- Joins two AA cells in series at one end of a toy's battery bay. Datum: the point midway between the cells' axes.
- The cells' axes are 7.9 mm to each side. Seen from the cells, with the slot's open end down, the left cell shows its plus nub here, the right one its flat minus end.
- A coil spring, 3.7 mm inside, is to be soldered on for the minus end. It presses with about 6 N.
- The bay's plastic wall has a slot, 25.6 mm wide and 0.4 mm deep, open below and closed 7.5 mm above the datum. The plate must stay in when the cells are out.
- Below, the battery door's tabs come up to 5.7 mm under the datum.
- Current: up to 1.5 A. It must not rust in a drawer between seasons.
- 100,000 a year.

A flat strip can do the whole job, so it is stamped from 0.4 mm steel in a progressive die and nickel-plated against rust and for soldering.

It is 25.6 mm wide and fills the slot. A barb at each end stands out 0.35 mm. The barbs slope upward, so the plate pushes in from below and then bites into the plastic if it is pulled back. The upper corners are cut off by 0.6 mm to find the slot.

Two dimples, each 1 mm high, lie on the cells' axes. One touches the plus nub. The other is 3.6 mm across at its foot and so centres the spring for soldering. Both are alike, which keeps the tool simple. But the plate fits only one way round, so the spring must go on the right-hand dimple, seen from the cells (x = +7.9 in the program). On the left one it would leave the minus end without contact, and the toy dead.

The lower edge stops 4.8 mm under the datum, 0.9 mm clear of the door's tabs.

The part in FreeCAD (millimetres):

```python
"""Link plate."""

import FreeCAD as App
import Part
from FreeCAD import Vector

LEAD_IN = 0.3
CELL_X, CELL_Z = 7.9, 26.1
BAY_TOP_Z = 33.6
CONTACT_T, CONTACT_W, CONTACT_DROP, DIMPLE_D, DIMPLE_H = 0.4, 9.8, 4.8, 1.6, 1
BARB_H, BARB_L, TAG_W, TAG_L, TAG_HOLE_D = 0.35, 1.6, 2.8, 6, 1.2


def contact_outline(half, tag):
    """A contact plate in the flat, about the cells' axis: a barb on each edge, and perhaps a solder tag."""
    top = BAY_TOP_Z - CELL_Z
    side = [(half, -CONTACT_DROP), (half, -BARB_L), (half + BARB_H, -BARB_L), (half, BARB_L), (half, top - 2 * LEAD_IN), (half - 2 * LEAD_IN, top)]
    side += [(TAG_W / 2, top), (TAG_W / 2, top + TAG_L - 2 * LEAD_IN), (TAG_W / 2 - 2 * LEAD_IN, top + TAG_L)] * tag
    return side + [(-x, y) for x, y in side[::-1]]


TAG_HOLE_Y = BAY_TOP_Z - CELL_Z + TAG_L - 1.6
half = CELL_X + CONTACT_W / 2
dimples = [CELL_X, -CELL_X]
tag = False

points = [Vector(x, y, 0) for x, y in contact_outline(half, tag)]
part = Part.Face(Part.makePolygon(points + points[:1])).extrude(Vector(0, 0, CONTACT_T))
if tag:
    part = part.cut(Part.makeCylinder(TAG_HOLE_D / 2, CONTACT_T, Vector(0, TAG_HOLE_Y, 0)))

for x in dimples:
    part = part.fuse(Part.makeCone(DIMPLE_D / 2 + DIMPLE_H, DIMPLE_D / 2, DIMPLE_H, Vector(x, 0, CONTACT_T)))
    part = part.cut(Part.makeCone(DIMPLE_D / 2 + DIMPLE_H, DIMPLE_D / 2, DIMPLE_H, Vector(x, 0, 0)))

result = part.removeSplitter()
Part.show(result)
```
